A coupling turns at 2975 rpm within 70 mm of the axis, inside the iron stand between pump and motor. The stand has a window on each of two sides. Design the guard that closes one, so that no hand gets in; fitters take it off for seal changes.

Heights count from the stand's lower face. The window is open from 72 to 301 mm. It is 92 mm wide at the bottom and from about 135 mm height widens to 198 mm at 238 mm. Round it runs a rebate 4 mm deep, from 50.5 to 322.5 mm, and 9.5 mm wide at the sides. The rebate's floor is curved about the axis and flares, from 162 mm radius near the bottom to 210 mm near the top.

On the centre line M5 threads lie at 62 and 311 mm. Their screws also hold two plastic caps, 2.5 mm thick, over the guard below 85 mm and above 291 mm.

Plant rooms are damp. Two windows per pump make 3,000 guards a year.

The rebate curves round the axis and flares upward at once, so folding alone can't make the shape. The sheet is cut by laser, pressed to the flare, then trimmed and pierced. It is 304, which needs no paint in a damp room, and no pump water runs over it.

It is 1 mm thick. With a 2.5 mm cap on top it fills 3.5 mm of the 4 mm rebate, so only the screw heads stand out.

The outline leaves 1.5 mm to the rebate's edge all round. It laps the iron by 8 mm at the sides and 20 mm at top and bottom, where the screws go through 6 mm holes.

Thin sheet would give when leaned on. Two beads, 1.6 mm high, are pressed across it at heights of 98 and 277 mm, and stiffen it near both ends of the opening. They stop inside the opening's sides, so the edges still lie flat on the iron. A 4 mm hole at 297 mm is the only one that opens to the inside.

The part in CadQuery (millimetres):

```python
"""Coupling guard."""

import math
import cadquery as cq

CLEARANCE = {4: 4.5, 5: 5.5, 6: 6.6, 8: 9, 10: 11, 12: 13.5, 20: 22}
STOOL_H = 350
MOTOR_FLANGE_T = 18
MOTOR_SPIGOT_R = 225
STOOL_LINE = [(163.5, 0), (172, 163, 120), (193, 211, 120), (216, STOOL_H - MOTOR_FLANGE_T)]
WINDOW = [(54, 52, 24), (55, 135, 120), (107, 238, 120), (107, 321, 27)]  # half width, height, radius
REBATE = 4
GUARD_T, GUARD_BEADS, GUARD_BEAD, GUARD_SCREWS, GUARD_PEEP = 1, [(98, 14), (277, 27)], (8, 1.6), (62, 311), (4, 297)  # beads: height, degrees a side


def both_sides(points):
    return [*points, *[(-x, *rest) for x, *rest in points[::-1]]]


def beside(line, gap):
    """The line that runs this far to the left of another."""
    ways = [(cq.Vector(*b[:2]) - cq.Vector(*a[:2])).normalized() for a, b in zip(line, line[1:])]
    points = []
    for (x, y, *radius), before, after in zip(line, [ways[0], *ways], [*ways, ways[-1]]):
        mitre = (before + after) * (gap / (1 + before.dot(after)))
        points.append((x - mitre.y, y + mitre.x, *[r - gap * math.copysign(1, before.cross(after).z) for r in radius]))
    return points


def radius_at(line, z):
    points = [(height, r) for r, height, *_ in line]
    (z0, r0), (z1, r1) = next((pair for pair in zip(points, points[1:]) if z <= pair[1][0]), points[-2:])
    return r0 + (r1 - r0) * (z - z0) / (z1 - z0)


def rounded(points):
    """For each corner of a closed line its point, or the start, middle and end of its arc."""
    spots, result = [cq.Vector(*point[:2]) for point in points], []
    for k, (spot, (_, _, *radius)) in enumerate(zip(spots, points)):
        if not any(radius):
            result.append([spot])
            continue
        back, ahead = ((spots[(k + step) % len(spots)] - spot).normalized() for step in (-1, 1))
        half = back.getAngle(ahead) / 2
        reach, bow = radius[0] / math.tan(half), radius[0] / math.sin(half) - radius[0]
        result.append([spot + back * reach, spot + (back + ahead).normalized() * bow, spot + ahead * reach])
    return result


def outline(points, offset=0):
    bends = rounded(points)
    sketch = cq.Workplane("XZ").workplane(offset=offset).moveTo(bends[0][0].x, bends[0][0].y)
    for k, bend in enumerate(bends):
        if k:
            sketch = sketch.lineTo(bend[0].x, bend[0].y)
        if bend[1:]:
            sketch = sketch.threePointArc((bend[1].x, bend[1].y), (bend[2].x, bend[2].y))
    return sketch.close()


def window(side):
    """A prism toward -y, from one side of its outline."""
    return outline(both_sides(side), offset=100).extrude(MOTOR_SPIGOT_R - 100)


def within(line):
    """All that lies between a line and the axis."""
    return outline([(0, line[0][1]), *line, (0, line[-1][1])]).revolve(360, (0, 0), (0, 1))


def on_rebate(z):
    """A place on the floor of the -y rebate, square to it."""
    floor = beside(STOOL_LINE, REBATE)
    slope = math.degrees(math.atan(radius_at(floor, z + 1) - radius_at(floor, z)))
    return cq.Location((0, -radius_at(floor, z), z), (1, 0, 0), 90 + slope)


def guard_screw_places():
    return [on_rebate(z) for z in GUARD_SCREWS]


def bead(middle, radius, angle):
    """A round bar with ball ends, bent about the axis this far to each side of a point at -y."""
    bar = (
        cq.Workplane("YZ", origin=middle)
        .circle(radius)
        .revolve(2 * angle, (-middle[1], 0), (-middle[1], 1))
        .rotate((0, 0, 0), (0, 0, 1), -angle)
    )
    end = (
        cq.Workplane("YZ", origin=middle)
        .moveTo(-radius, 0)
        .threePointArc((0, -radius), (radius, 0))
        .close()
        .revolve(180, (0, 0), (1, 0))
        .rotate((0, 0, 0), (0, 0, 1), -angle)
    )
    return bar.union(end).union(end.mirror("YZ"))


def guard_blank(gap):
    """All within the guard's face, or with a negative gap that far behind it."""
    (crown, high), out = GUARD_BEAD, GUARD_T + gap
    blank = within(beside(STOOL_LINE, REBATE - out))
    for z, angle in GUARD_BEADS:
        middle = (on_rebate(z) * cq.Location((0, 0, high - crown))).toTuple()[0]
        blank = blank.union(bead(middle, crown + out, angle))
    return blank


def guard_holes():
    return [*[(place, CLEARANCE[5] + 0.5) for place in guard_screw_places()], (on_rebate(GUARD_PEEP[1]), GUARD_PEEP[0])]


guard = guard_blank(0).cut(guard_blank(-GUARD_T)).intersect(window(WINDOW))
for place, d in guard_holes():
    guard = guard.cut(cq.Workplane(cq.Plane(place)).circle(d / 2).extrude(3, both=True))

result = guard
```
